One half of a hollow drone pylon that is strut, motor housing and landing leg in one. It meets its other half on a flat mid-plane. Places are (aft, up) in mm: aft from a line 15.4 mm behind the wing's leading edge, up from the level of its chord at 54 aft. The strut enters a foot socket at height 25 and ends on its seat at height 8, from 31 to 87 aft and 16.6 wide; two M2 screws through the seat, at 37 and 77 aft, pull on 4 mm square nuts held in the strut. A motor mount with a 31 mm flange sits on an axis at height 154, its rear face 41 aft; screws cross its two 2 mm lugs at (47, 164) and (47, 144), the second lug 2 mm toward the other half. A 28 × 72 circuit board lies near the mid-plane, fixed at (62, 51) and (62, 117), with a 10 × 12.5 capacitor at (70, 41). A 7 × 20 plug sits at 54 aft, in the strut's end, its middle 2.5 mm toward the other half. The leg ends in a rubber pad at (256, 161), which takes 120 N on landing. Output is 3,000 a year.

The landing load acts 153 mm above the foot's seat, so the strut's root sees 120 N × 153 mm = 18.4 N·m. With both halves bonded, a 1 mm wall there gives about 1,070 mm³ and 17 MPa. Glass-filled nylon, PA6-GF30, carries that and moulds at this thickness.

This half takes everything that is fitted first: bosses for the screws, two posts for the board, three ribs that cradle the capacitor, a rib that fits the plug's groove, and two blocks with a pocket for half of each square nut. All point along the draw, with draft; the nuts' pockets are straight, but only 2.1 mm deep.

A bond on 1 mm edges would be weak, so lips 0.8 mm thick at their tips reach into the other half, 2.5 mm along the strut and 1.5 mm along the leg. Short 4.2 mm spigots line the halves up.

One rib centres the mount's flange and another stops it. The lug slots are offset by 2 mm, so a mount turned round will not go in.

The model, in FreeCAD:

```python
"""Outer pylon shell B."""

import math

import FreeCAD as App
import Part
from FreeCAD import Vector

BOND = 0.05  # a glue line
PILOT_D = 1.75  # the hole for a 2.2 mm thread-forming screw
PLUG_Y = 54
BOARD_T = 1.6
MOTOR_Z = 154
PYLON_WALL, TANG_Z = 1, 8
STRUT = [(TANG_Z, 31.2, 86.8, 8.3), (26, 31, 87, 8.5), (70, 35, 88, 8.3), (122, 39, 89, 8.2), (132, 38, 91, 9), (140, 37, 92, 11.5), (150, 40, 88, 12)]  # z, front, rear, half width
POD = [(30, 137, 171, 17, 2), (38, 136, 172, 18, 2), (74, 136, 172, 18, 2), (86, 137, 172, 15, 2.2), (97, 138, 172, 10.5, 3), (110, 139, 172, 9.5, 3.8), (180, 145, 171, 8.5, 4), (256, 152, 170, 7.8, 4)]  # y, inner edge, outer edge, half width, fullness
PYLON_SCREWS = [(47, 164, 2.8, 9), (47, 144, 4.8, 7), (243, 161, 2.5, 5.5), (72, 17, 3, 5.5)]  # y, z, then from the parting: the head's seat and the pilot hole's end
PYLON_PINS = [(43.5, 84), (80, 162)]  # spigots that take the shear between the glued shells
STRUT_LAP, LEG_LAP, LIP_T, LIP_GAP = 2.5, 1.5, 0.8, 0.12  # the outer shell's lips reach so far into the inner shell; their tips' thickness and their glue line
TANG_SCREWS, TANG_NUT, TANG_RIB, TANG_DRAFT = (37, 77), (4, 1.2), 1.5, 1  # y of the two M2 screws that draw the strut on to its seat; their square nuts' flats and height, and the rib under each
MOUNT_FLANGE_D = 31
MOUNT_REAR_Y = 41
MOUNT_FLANGE_T = 2.4
LUG_T, LUG_REACH, LUG_RADII, LUG_DRAFT = 2, 9.5, (6.5, 14.2), 1.5  # the mount's lugs, which the two nacelle screws clamp
LUG_INBOARD = (0, 2)  # the lug nearer the wing is offset, so a mount goes in one way round and only into a pylon of its own hand
ESC_Y = 62
ESC_Z = 84
ESC_HOLE = 33
CAN_D = 10
CAN_L = 12.5
CAN_AT = (8, -33.4)
CAN_LIFT = 2.2
CAN_GAP = 3.6
PYLON_PLUG = (7, 20, 8)
PLUG_INBOARD = 2.5
PLUG_GROOVE = (0.8, 14, 1.4, 11.4)  # depth, length, width and height of the grooves by which the shells hold it


def along(rows, at):
    """The values of a table at a place, on a curve through its rows that never overshoots them."""
    at = min(max(at, rows[0][0]), rows[-1][0])
    k = min(sum(r[0] <= at for r in rows) - 1, len(rows) - 2)
    step = rows[k + 1][0] - rows[k][0]
    t, values = (at - rows[k][0]) / step, []
    for i in range(1, len(rows[0])):
        rates = [(b[i] - a[i]) / (b[0] - a[0]) for a, b in zip(rows, rows[1:])]
        slopes = [rates[0], *(2 * p * q / (p + q) if p * q > 0 else 0 for p, q in zip(rates, rates[1:])), rates[-1]]
        values.append((1 + 2 * t) * (1 - t) ** 2 * rows[k][i] + t * (1 - t) ** 2 * step * slopes[k] + t * t * (3 - 2 * t) * rows[k + 1][i] + t * t * (t - 1) * step * slopes[k + 1])
    return values


def steps(first, last, count):
    return [first + (last - first) * k / count for k in range(count + 1)]


def tan(degrees):
    return math.tan(math.radians(degrees))


def closed(*parts):
    """A wire through splines (lists of points) and corners, joined by straight lines."""
    runs, edges = [[Vector(*q) for q in (p if isinstance(p, list) else [p])] for p in parts], []
    for run, following in zip(runs, runs[1:] + runs[:1]):
        if len(run) > 1:
            curve = Part.BSplineCurve()
            curve.interpolate(Points=run, Parameters=[float(k) for k in range(len(run))])
            edges.append(curve.toShape())
        if (run[-1] - following[0]).Length > 1e-6:
            edges.append(Part.makeLine(run[-1], following[0]))
    return Part.Wire(edges)


def loft(sections):
    return Part.makeLoft(sections, True, False, False, 8)


def peg(at, way, length, d, angle=0.0):
    """A round pin, boss or hole from a point; it narrows by its draft angle as it goes."""
    if angle:
        return Part.makeCone(d / 2, d / 2 - length * tan(angle), length, Vector(*at), Vector(*way))
    return Part.makeCylinder(d / 2, length, Vector(*at), Vector(*way))


def drafted(y, z, width, height, x0, x1, angle=0.0):
    """A rectangle about (y, z) at x0 extruded to x1; it narrows by its draft angle as it goes."""
    a, b, inset = width / 2, height / 2, (x1 - x0) * tan(angle)
    body = Part.makeWedge(z - b, x0, y - a, y - a + inset, z - b + inset, z + b, x1, y + a, y + a - inset, z + b - inset)
    body.rotate(Vector(0, 0, 0), Vector(1, 1, 1), -120)  # the wedge's y, z and x become x, y and z
    return body


def half_oval(width, low, high, fullness, wall):
    """Half a rounded section that stands on x = 0, from low to high, as (x, place); it has draft along x and runs on past x = 0."""
    width, mid, half, points = width - wall, (low + high) / 2, (high - low) / 2 - wall, []
    for t in steps(-1, 1, 14):
        full = fullness[t > 0]
        x = width * max(math.cos(t * math.pi / 2), 0) ** (0.5 + 1 / full) * (abs(t) < 1)
        points.append((x, mid + math.copysign((1 - (x / width) ** full) ** (1 / full) * (half - 0.04 * x), t)))
    return [(-1.8, mid - half - 0.07), *points, (-1.8, mid + half + 0.07)]


def strut_section(z, wall=0.0):
    front, rear, width = along(STRUT, z)
    return half_oval(width, front, rear, (2.3, 2), wall)


def strut_stations(wall):
    return [*steps(TANG_Z + wall - 1, 110, 9), *steps(110, STRUT[-1][0] + wall, 7)[1:]]


def pod_stations(wall):
    return [*steps(POD[0][0] - 1 - wall, 114, 14), *steps(114, POD[-1][0] + 1 + wall, 11)[1:]]


def strut_skin(wall=0.0):
    return loft([closed([(x - 0.4 * (x < 0), y, z) for x, y in strut_section(z, wall)]) for z in strut_stations(wall)])


def pod_skin(wall=0.0):
    """The nacelle, which runs back into the leg."""
    sections = []
    for y in pod_stations(wall):
        low, high, width, full = along(POD, y)
        sections.append(closed([(x, y, z) for x, z in half_oval(width, low, high, (2, full), wall)]))
    return loft(sections)


def over_seat():
    """All above the strut's end, which has draft toward both sides."""
    rise = 20 * tan(TANG_DRAFT)
    return Part.Face(closed((0, 0, TANG_Z), (20, 0, TANG_Z + rise), (20, 0, 40), (-20, 0, 40), (-20, 0, TANG_Z + rise))).extrude(Vector(0, 120, 0))


def pylon_bounds():
    """What a shell may fill: x from the parting, with draft on the nacelle's front, the leg's end and the tang's end."""
    front, rear = POD[0][0], POD[-1][0]
    return drafted((front + rear) / 2, (TANG_Z + 200) / 2, rear - front, 200 - TANG_Z, 0, 30, TANG_DRAFT)


def pylon_body(wall):
    return strut_skin(wall).fuse(pod_skin(wall))


def pylon_half():
    """The half shell on +x, with one rib that pilots the motor mount's flange and one that it stops on."""
    flange, back, bore = MOUNT_REAR_Y - MOUNT_FLANGE_T, MOUNT_REAR_Y + 0.1, MOUNT_FLANGE_D / 2 + 0.08
    ribs = []
    for outline in (
        [(bore + 0.5, flange - 0.6), (22, flange - 0.9), (22, flange + 1), (bore, flange + 0.8), (bore, flange)],
        [(LUG_RADII[1] + 0.3, back), (22, back - 0.18), (22, back + 1.7), (LUG_RADII[1] + 0.3, back + 0.9)],
    ):
        profile = Part.Face(closed(*((-r, y, MOTOR_Z) for r, y in outline)))
        ribs.append(profile.revolve(Vector(0, 0, MOTOR_Z), Vector(0, 1, 0), 360))
    return pylon_body(0).cut(pylon_body(PYLON_WALL).cut(ribs)).common(pylon_bounds())


def pylon_shell():
    """The outboard shell has the screws' bosses and the speed controller's posts. Between them the shells trap the two nuts by which the foot is screwed on."""
    inside, holes, (flats, nut_h) = [], [], TANG_NUT
    lugs = [-offset for offset in LUG_INBOARD]
    for (y, z, _, pilot), start, d in zip(PYLON_SCREWS, (*lugs, 0, 0), (5, 5, 4.2, 4.2)):
        inside.append(peg((start, y, z), (1, 0, 0), 20, d, -0.6))
        holes.append(peg((start - 1, y, z), (1, 0, 0), pilot - start + 1, PILOT_D + 0.05, 0.55))
    for y in TANG_SCREWS:
        nut_z, top = TANG_Z + TANG_RIB + (nut_h + 0.2) / 2, TANG_RIB + nut_h + 0.2 + PYLON_WALL
        inside.append(drafted(y, TANG_Z, flats + 0.2 + 2 * PYLON_WALL, 2 * top, 0, 12, -0.6).common(over_seat()))
        holes.append(drafted(y, nut_z, flats + 0.2, nut_h + 0.2, 0, flats / 2 + 0.1))
        holes.append(peg((0, y, TANG_Z + top + 0.3), (0, 0, -1), top + 1.3, 2.4))
    for y, z in PYLON_PINS:
        inside.append(peg((0, y, z), (1, 0, 0), 20, 4.2, -0.6))
        room = pylon_body(PYLON_WALL + 0.1).fuse(Part.makeBox(2, 6, 6, Vector(-1, y - 3, z - 3)))
        holes.append(peg((-1, y, z), (1, 0, 0), 20, 2.4, 0.6).common(room))
    for z in (ESC_Z - ESC_HOLE, ESC_Z + ESC_HOLE):
        inside.append(peg((BOARD_T / 2, ESC_Y, z), (1, 0, 0), 12, 4.2, -0.6))
        holes.append(peg((0, ESC_Y, z), (1, 0, 0), 6.6, PILOT_D))
    depth, length, width, height = PLUG_GROOVE
    inside.append(drafted(PLUG_Y, height, length, width, PYLON_PLUG[0] / 2 - depth + BOND - PLUG_INBOARD, 12, -0.6))
    shell, clip = pylon_half(), pylon_clip()
    for boss in inside:
        shell = shell.fuse(boss.common(clip))
    for y, z, *_ in (*PYLON_SCREWS[2:], *PYLON_PINS):  # spigots: one in a hole and one in a slot set the shells to each other, two are glued with play
        shell = shell.fuse(peg((0, y, z), (-1, 0, 0), 1, 4.2))
    shell = shell.cut(holes)
    y0, y1 = MOUNT_REAR_Y + 1.9, MOUNT_REAR_Y + LUG_REACH + 1
    a, b, inset = lug_thickness(-1.9) / 2, LUG_RADII[1] - LUG_SCREW[0], (y1 - y0) * tan(LUG_DRAFT)
    for x, way in zip(lugs, (1, -1)):
        z = MOTOR_Z + way * LUG_SCREW[0]
        shell = shell.cut(Part.makeWedge(x - a, y0, z - b, z - b + inset, x - a + inset, x + a, y1, z + b, z + b - inset, x + a - inset))
    return shell


def lip_section(width, low, high, fullness, way, lap):
    """A lip at the high (way 1) or low end of a half oval, as runs of (x, place). It is rooted in the wall, and past the parting follows the other shell's inside."""
    def skin(x, wall):
        return (1 - (abs(x) / (width - wall)) ** fullness) ** (1 / fullness) * ((high - low) / 2 - wall - 0.04 * abs(x))

    def back(x):
        return skin(lap, PYLON_WALL + LIP_GAP) - LIP_T - (x + lap) * tan(1)

    root = max(x for x in steps(0, width - PYLON_WALL, 200) if skin(x, PYLON_WALL / 2) > back(x) + 0.05)
    runs = [[(x, skin(x, PYLON_WALL + LIP_GAP)) for x in steps(-lap, 0, 3)], [(x, skin(x, PYLON_WALL / 2)) for x in steps(0, root, 6)], [(root, back(root))], [(-lap, back(-lap))]]
    return [[(x, (low + high) / 2 + way * reach) for x, reach in run] for run in runs]


def seam_lips():
    """Along both edges of the strut, and along the back and the underside of the leg. The lip on the underside starts only at 114 aft, as a pylon of the other hand leads an antenna's wire through the seam ahead of it."""
    lips = []
    for way in (-1, 1):
        strut, leg = [], []
        for z in strut_stations(PYLON_WALL)[1:12]:
            front, rear, width = along(STRUT, z)
            strut.append(closed(*([(x, y, z) for x, y in run] for run in lip_section(width, front, rear, 2 if way > 0 else 2.3, way, STRUT_LAP))))
        for y in pod_stations(PYLON_WALL)[4 if way > 0 else 14:-1]:
            low, high, width, full = along(POD, y)
            leg.append(closed(*([(x, y, z) for x, z in run] for run in lip_section(width, low, high, full if way > 0 else 2, way, LEG_LAP))))
        lips += [loft(strut), loft(leg)]
    return lips


def lipped_shell():
    return pylon_shell().multiFuse(seam_lips())


def outer_shell(hand):
    """With the lips of the lapped seam, and the cradle in which the speed controller's capacitor is glued."""
    x, y, z = BOARD_T / 2 - CAN_LIFT, ESC_Y - hand * CAN_AT[0], ESC_Z + CAN_AT[1] - CAN_GAP - CAN_L / 2
    shell, clip = lipped_shell(), pylon_clip()
    for rib in steps(z - 4, z + 4, 2):
        cradle = drafted(y, rib, 8, 1, x + 3.3, 12, -0.6).common(clip)
        shell = shell.fuse(cradle.cut(peg((x, y, rib + 2), (0, 0, -1), 4, CAN_D + 2 * BOND)))
    return shell.removeSplitter()


def pylon_clip():
    return pylon_body(PYLON_WALL / 2)


LUG_SCREW = (PYLON_SCREWS[0][1] - MOTOR_Z, MOUNT_REAR_Y - PYLON_SCREWS[0][0])  # from the mount's axis, and its z


def lug_thickness(z):
    return LUG_T + 2 * (z - LUG_SCREW[1]) * tan(LUG_DRAFT)


result = outer_shell(-1).mirror(Vector(0, 0, 0), Vector(1, 0, 0))
Part.show(result)
```
